Inside a stirred water bath, the heaters need a guard that lets water through and lifts out for cleaning. The tank is 562 × 220 mm inside, with 6 mm radii along its long bottom edges. Datum: tank centre, floor z 0.

Heaters and a sensor capillary reach z 26.4. Three 6 mm agitator rods at x 0 and ±190, y +15 must land on the guard at z 29 when released. These pass through it:

- twelve 28 mm glass tubes at y -88, 47 mm apart, whose feet it guides
- a 25 mm overflow pipe at x -95, y +15
- a 28 mm float at x 95, y +15
- a 6 mm probe at x -47.5, y +15

The worst load is a full beaker of 0.7 kg set down on it. The water reaches 92 °C. Sixty are needed yearly.

The piece is a table that stands on its own ends, so it needs no fastening and lifts straight out. I laser-cut it from 1 mm stainless 304 and fold all four edges down.

The ends drop 29 mm to the tank floor, which puts the top at the height where the agitators land. They are 204 mm wide, so they stay clear of the tank's 6 mm corner radii. The long edges drop 15 mm and stiffen the span. At 558 × 216 mm it has 2 mm of play on each side.

Water passes through 67 holes of 14 mm, on a 38 × 32 mm grid. Three grid places are left out where the pipe, float and probe pass. At x 0 and ±190 the grid leaves solid metal under the agitator rods. The tube holes are 30 mm, the others 4 mm over their pipe, float or probe, so the floor slides over them. Its underside clears the capillary by 1.6 mm.

The part in CadQuery (millimetres):

```python
"""False floor. Stands on its ends. The front row of holes guides the feet of the sparge water tubes.

The part's origin is the tank's centre in x and y, and its own top in z, 29 above the tank's floor.
The constants count y from the front of the machine's cabinet, and z from the bench.
"""

import math
import cadquery as cq

BEND_R = 1.5  # inside radius on the brake
RELIEF = 1  # flanges end so far short of a crossing bend
PITCH = 95
ROW_Y, ROW_GAP = 115, 96
MID_Y = ROW_Y + ROW_GAP / 2
TUBE_D, TUBE_Y, TUBE_PITCH = 30, 60, 47  # holes for the sparge water tubes
TUBES = [((k - 5.5) * TUBE_PITCH, TUBE_Y) for k in range(12)]
TANK_T = 1
TANK_FRONT = 37
TANK_REAR = 259
TANK_R = 6
TANK_Z = 90  # inside of the floor
GRID_Z, GRID_W, GRID_D, GRID_EDGE, GRID_HOLE, GRID_PITCH = 119, 558, 216, 15, 14, (38, 32)  # false floor
PROBE = (-PITCH / 2, MID_Y)
FLOAT = (PITCH, MID_Y)
FLOAT_D = 28
OVERFLOW_D = 25
OVERFLOW_X = -PITCH


def folded(plane, half, depth, t, radius=BEND_R):
    """Section of a sheet with both ends bent down, its top on the plane's x axis. radius: inside."""
    outer = radius + t
    return (
        cq.Workplane(plane)
        .moveTo(half, -depth)
        .lineTo(half, -outer)
        .tangentArcPoint((-outer, outer))
        .lineTo(-half + outer, 0)
        .tangentArcPoint((-outer, -outer))
        .lineTo(-half, -depth)
        .lineTo(-half + t, -depth)
        .lineTo(-half + t, -outer)
        .tangentArcPoint((radius, radius))
        .lineTo(half - outer, -t)
        .tangentArcPoint((radius, -radius))
        .lineTo(half - t, -depth)
        .close()
    )


def local(places):
    return [(u, v - (TANK_FRONT + TANK_REAR) / 2) for u, v in places]


x, y, drop = GRID_W / 2, GRID_D / 2, GRID_Z - TANK_Z
passages = [
    (TUBE_D, local(TUBES)),
    (OVERFLOW_D + 4, local([(OVERFLOW_X, MID_Y)])),
    (FLOAT_D + 4, local([FLOAT])),
    (10, local([PROBE])),
]
grid = local([((i - 6.5) * GRID_PITCH[0], (j - 2) * GRID_PITCH[1] + MID_Y) for i in range(14) for j in range(5)])
free = [
    p
    for p in grid
    if all(math.dist(p, q) > max(d, GRID_HOLE) / 2 + GRID_HOLE / 2 + 4 for d, places in passages for q in places)
]

floor = folded("YZ", y, GRID_EDGE, TANK_T).extrude(x - BEND_R - TANK_T - RELIEF, both=True)
floor = floor.union(folded("XZ", x, drop, TANK_T).extrude(y - TANK_R, both=True))
for d, places in [*passages, (GRID_HOLE, free)]:
    floor = floor.cut(cq.Workplane("XY").pushPoints(places).circle(d / 2).extrude(-TANK_T))

result = floor
```
